A blade of some hand snips turns on this pin inside a channel-shaped handle, and a swinging latch hooks the pin's outer end to keep the tool shut. Depths are from the outer face of the near cheek.

- Near cheek: 0 to 1.5 mm deep, hole 6.4 mm.
- Blade eye: 12.6 mm wide, bore 6.4 mm, loose between the cheeks.
- Far cheek: 14.5 to 16 mm deep, hole 5.1 mm.
- The latch moves in a layer 0.7 to 2.2 mm outside the near cheek. Its notch is 4.6 mm wide with 1.8 mm corner radii, and it must not slip off outward.
- The blade presses on the pin with up to 1.4 kN and rocks a few degrees at every cut.
- The latch pulls with about 40 N.
- The pin must never come loose, and fixing it must not squeeze the cheeks together.
- Dust and damp are normal.

We use 200,000 a year.

Since the joint must be permanent yet free, I make a shoulder rivet. The 6.28 mm shank is 14.7 mm long below the neck and stops on the far cheek's inner face. Only the end goes through. It is 5 mm thick on the blank, swells in riveting to fill the 5.1 mm hole, and is formed to a head 7.5 mm across. The shoulder takes the riveting force, so the cheeks stay apart. The end sees about 700/20 = 35 MPa in shear.

The outer head is 9.5 mm across. Under it a neck of 3.5 mm fits the notch's corner radii, and the head overhangs it by 3 mm all round to keep the latch on. The neck is 2.5 mm long, which gives the latch 0.5 mm on each side. To find that room it cuts 0.5 mm into the head's underside. The neck has only half the end's section, 9.6 against 20 mm², and would crush under the riveting force. So a forked 2.5 mm plate fills the neck during riveting and carries the force from shank to head.

The blank is cold headed in C10C, and the neck is turned. The shank is case-hardened against wear while the end stays soft for riveting. Chrome plating protects it from damp, except on the riveted end, where forming cracks the chrome. That end gets a coat of lacquer after riveting.

The part in FreeCAD (millimetres):

```python
"""Catch pin: a shoulder rivet with a neck for the latch, drawn as riveted.

z = 0 is 2.2 mm outside the near cheek's outer face; the shank runs toward -z.
"""

import FreeCAD as App
import Part
from FreeCAD import Vector

PIN_HOLE = 6.4
PIN_PLAY = 0.12
PIN_D = PIN_HOLE - PIN_PLAY
RIVET_HOLE = 5.1
SHEET = 1.5
WIDTH = 16
LATCH_T = 1.5
WAVE_GAP = 0.7  # under the latch
LATCH_Z = WIDTH / 2 + WAVE_GAP
PIN_HEAD = [(4.75, 0), (4.75, 1.5), (3, 3), (0, 3)]
PIN_HEAD_R = 0.3
PIN_Z = LATCH_Z + LATCH_T
PIN_SHANK = PIN_Z + WIDTH / 2 - SHEET
RIVET_D, RIVET_H, RIVET_R = 7.5, 2, 1.2  # the riveted end
NECK_D, NECK_PLAY = 3.5, 0.5  # where the latch hooks the catch pin


def shoulder_pin(head, shank, tail_d, tail):
    points = [Vector(x, 0, z) for x, z in [(0, 0), *head, (0, 0)]]
    profile = Part.Face(Part.makePolygon(points))
    top = profile.revolve(Vector(0, 0, 0), Vector(0, 0, 1), 360)
    rims = [
        e
        for e in top.Edges
        if isinstance(e.Curve, Part.Circle) and e.Curve.Center.z > 0.01
    ]
    top = top.makeFillet(PIN_HEAD_R, rims)
    shoulder = Part.makeCylinder(PIN_D / 2, shank, Vector(0, 0, -shank))
    end = Part.makeCylinder(tail_d / 2, tail, Vector(0, 0, -shank - tail))
    return top.fuse(shoulder).fuse(end)


def make_latch_pin():
    """A shoulder rivet. Its end fills the far cheek and holds it to the shoulder, so the joint stays free"""
    rivet = Part.makeCylinder(
        RIVET_D / 2, RIVET_H, Vector(0, 0, -PIN_SHANK - SHEET - RIVET_H)
    )
    bottom = min(rivet.Faces, key=lambda f: f.CenterOfMass.z)
    rivet = rivet.makeFillet(RIVET_R, bottom.Edges)
    return shoulder_pin(PIN_HEAD, PIN_SHANK, RIVET_HOLE, SHEET).fuse(rivet)


def neck_groove():
    base = Vector(0, 0, -LATCH_T - NECK_PLAY)
    height = LATCH_T + 2 * NECK_PLAY
    ring = Part.makeCylinder(PIN_D, height, base)
    return ring.cut(Part.makeCylinder(NECK_D / 2, height, base))


result = make_latch_pin().cut(neck_groove()).removeSplitter()
Part.show(result)
```
